Hold a drone's satellite receiver and compass up where it sees the sky. Heights are from the axis of the arm that carries it.
- Below: a socket with a 12.1 mm bore, 30 mm deep, its floor 48 mm up.
- Above: the receiver's socket, 12.1 mm bore, 12 mm deep. It seats on this part's end.
- That seat must be at least 25 mm above the hub's cover, whose top is 74 mm up.
- The receiver weighs 48 g and stands 15 mm above its seat. Someone may catch it with 50 N.
- It must not disturb a compass.
- Its cable runs outside.
- Outdoors, in spray; 300 a year.

Both sockets ask for a round 12 mm end, so a plain length of tube is enough. I saw it from 12 x 2 mm 6061-T6, tumble off the burrs and anodise it. Aluminium is not magnetic, which the compass needs; ordinary steel tube would be.

The length is 56 mm. Standing on the socket's floor at 48 mm, it puts the receiver's seat at 104 mm, 30 mm above the cover. The sockets take 30 and 12 mm of it, so 14 mm stays in sight.

A 50 N knock at the receiver's top acts 41 mm above the lower socket's mouth: 50 x 41 / 136 mm3 = 15 MPa, far below what the alloy bears. Both ends are bonded, so the tube needs no holes or threads.

CAD program (OpenSCAD, mm):

```openscad
// Mast tube. z = 0 is its lower end, 48 mm above the arm's axis.

$fn = 96;

ROD_D = 12;
ROD_WALL = 2;
MAST_L = 56;

eps = 0.01;

module pipe(d, wall, length) {
    difference() {
        cylinder(d = d, h = length);
        translate([0, 0, -eps])
            cylinder(d = d - 2 * wall, h = length + 2 * eps);
    }
}

pipe(ROD_D, ROD_WALL, MAST_L);
```
